Around a pump impeller in a pool robot we need a shroud that lets 13 m³/h in from the sides below the blades, leads it straight up, and keeps a child's probe of 5.6 mm off the blades from above. Heights count from its seat, four bosses for 2.9 mm screws on a 79.4 mm circle: a round flange of 66 mm diameter stands between 13 and 16 mm, the 56 mm impeller turns from 35 to 52 mm with its screw head up to 54.4 mm, and an outlet grille has a floor at 68.2 mm and a collar of 65 mm bore reaching down to 62 mm. It works in chlorinated water, and 30,000 are made a year.

Inlet, shroud and guard can be one ABS moulding.

Four legs, 10.4 mm wide at the foot, stand over the flange and centre on it with 0.1 mm clearance. Between them the water enters through a band 17 mm high, about 2,900 mm², at 1.2 m/s. The mouth is flared into a bore of 58 mm, which leaves about 1 mm round the blades.

The guard starts at 56.5 mm, 2 mm above the screw head. Its four rings are 1.3 mm wide and 5 mm high, on six spokes. At their narrowest the gaps are 5.2 to 5.35 mm, so the probe stops.

The mould halves meet under the guard: the bore is narrowest there and widens both ways. The rim ends at 67.4 mm inside the grille's collar, 0.8 mm below its floor, so little water leaks back.

CAD program (build123d, mm):

```python
"""Duct."""

import math
from functools import cache
from build123d import *

DRAFT = 0.6
UP = (0, 0, 1)
ADD, CUT, KEEP = Mode.ADD, Mode.SUBTRACT, Mode.INTERSECT
BASE = (Align.CENTER, Align.CENTER, Align.MIN)
CLEAR = {2.9: 3.2, 3.5: 3.9, 4.2: 4.6}
PUMP_Z = 155
PUMP_FLANGE_D = 66
PUMP_FLANGE_T = 6
IMPELLER_D = 56
DUCT_FOOT = 145
DUCT_Z = 178
DUCT_TOP = 212.4
DUCT_PCD = 79.4
GUARD_Z, GUARD_H, GUARD_RINGS = 201.5, 5, (3.3, 9.8, 16.3, 22.9)


def lean(height, draft=DRAFT):
    return height * math.tan(math.radians(draft))


def polar(r, angle):
    return r * math.cos(math.radians(angle)), r * math.sin(math.radians(angle))


def corners(pcd, first=45):
    return [polar(pcd / 2, first + 90 * k) for k in range(4)]


def pegs(spots, way, d, length, mode=ADD, draft=DRAFT):
    """Round bosses or holes of diameter d at each spot, narrowing along way."""
    with Locations(*[Plane(spot, z_dir=way) for spot in spots]):
        if draft:
            Cone(d / 2, d / 2 - lean(length, draft), length, align=BASE, mode=mode)
        else:
            Cylinder(d / 2, length, align=BASE, mode=mode)


def outline(points, radii=0):
    """A closed polygon, with one radius or one for each corner."""
    points = [Vector(p) for p in points]
    radii = radii if isinstance(radii, (list, tuple)) else [radii] * len(points)
    arcs, ends = [], []
    for a, b, c, r in zip(points[-1:] + points[:-1], points, points[1:] + points[:1], radii):
        u, v = (a - b).normalized(), (c - b).normalized()
        half = math.acos(u.dot(v)) / 2
        ends.append((b + u * (r / math.tan(half)), b + v * (r / math.tan(half))))
        arcs.append([Edge.make_three_point_arc(ends[-1][0], b + (u + v).normalized() * (r / math.sin(half) - r), ends[-1][1])] if r else [])
    return Wire([e for k, arc in enumerate(arcs) for e in (Edge.make_line(ends[k - 1][1], ends[k][0]), *arc)])


def block(xs, ys, zs, along="z", r=0, draft=DRAFT):
    """A box with corner radius r that narrows by the draft from the first to the second value along its axis."""
    spans = dict(x=xs, y=ys, z=zs)
    start, end = spans[along] if draft >= 0 else spans[along][::-1]
    first, second = {"x": "yz", "y": "zx", "z": "xy"}[along]
    grow = lean(abs(end - start), max(-draft, 0))
    w, h = (abs(spans[k][1] - spans[k][0]) / 2 + grow for k in (first, second))
    foot = Face(outline([(-w, -h), (w, -h), (w, h), (-w, h)], r + grow if r else 0))
    solid = Solid.extrude_taper(foot, (0, 0, abs(end - start)), abs(draft)) if draft else Solid.extrude(foot, (0, 0, abs(end - start)))
    unit = lambda k: Vector(*(float(k == axis) for axis in "xyz"))
    return Plane(Vector(*(start if k == along else sum(spans[k]) / 2 for k in "xyz")), x_dir=unit(first), z_dir=unit(along) * (end - start)) * solid


def turned(profile, mode=ADD):
    """A profile of (radius, z) turned about z."""
    add(Solid.revolve(Face(outline([(r, 0, z) for r, z in profile])), 360, Axis.Z), mode=mode)


@cache
def make_duct():
    """Shroud of the impeller, with its seat at z = 145; the water comes in between its four legs, which the pump's flange centres. Over the blades a guard leaves gaps under 5.6 mm, too narrow for a child's finger."""
    r, throat, leg, toe = IMPELLER_D / 2 + 1, DUCT_Z + 4, PUMP_FLANGE_D / 2 + 0.1, DUCT_PCD / 2 + 4
    thin, inner = lean(GUARD_H, 1), lambda z: leg + lean(PUMP_Z + PUMP_FLANGE_T - z)
    with BuildPart() as legs:
        with PolarLocations(0, 4, start_angle=45):
            add(block((20, 50), (-5.2, 5.2), (DUCT_FOOT, throat + 5), draft=1.5))
        turned([(inner(DUCT_FOOT), DUCT_FOOT), (toe, DUCT_FOOT), (toe - 0.05, DUCT_FOOT + 2.5), (leg + 3.2, DUCT_FOOT + 2.5), (leg + 2.5, DUCT_Z - 0.5), (r + 2, throat + 5), (r + 2, DUCT_Z + 2), (inner(DUCT_Z), DUCT_Z)], KEEP)
    with BuildPart() as duct:
        turned([(r + 0.15, DUCT_TOP), (r + 2.6, DUCT_TOP), (r + 3.1, DUCT_TOP - 1), (r + 3.5, throat), (inner(DUCT_Z), DUCT_Z), (r + 1.7, DUCT_Z), (r + 0.1, throat), (r - 0.1, GUARD_Z)])
        add(legs.part)
        for ring in GUARD_RINGS:
            turned([(ring - 0.65, GUARD_Z), (ring + 0.65, GUARD_Z), (ring + 0.65 - thin, GUARD_Z + GUARD_H), (ring - 0.65 + thin, GUARD_Z + GUARD_H)])
        with PolarLocations(0, 6, start_angle=30):
            add(block((GUARD_RINGS[0], r + 1), (-0.8, 0.8), (GUARD_Z, GUARD_Z + GUARD_H), draft=1))
        pegs([(x, y, DUCT_FOOT) for x, y in corners(DUCT_PCD)], UP, CLEAR[2.9], 2.5, CUT, 0)
    return duct.part


result = make_duct()
```
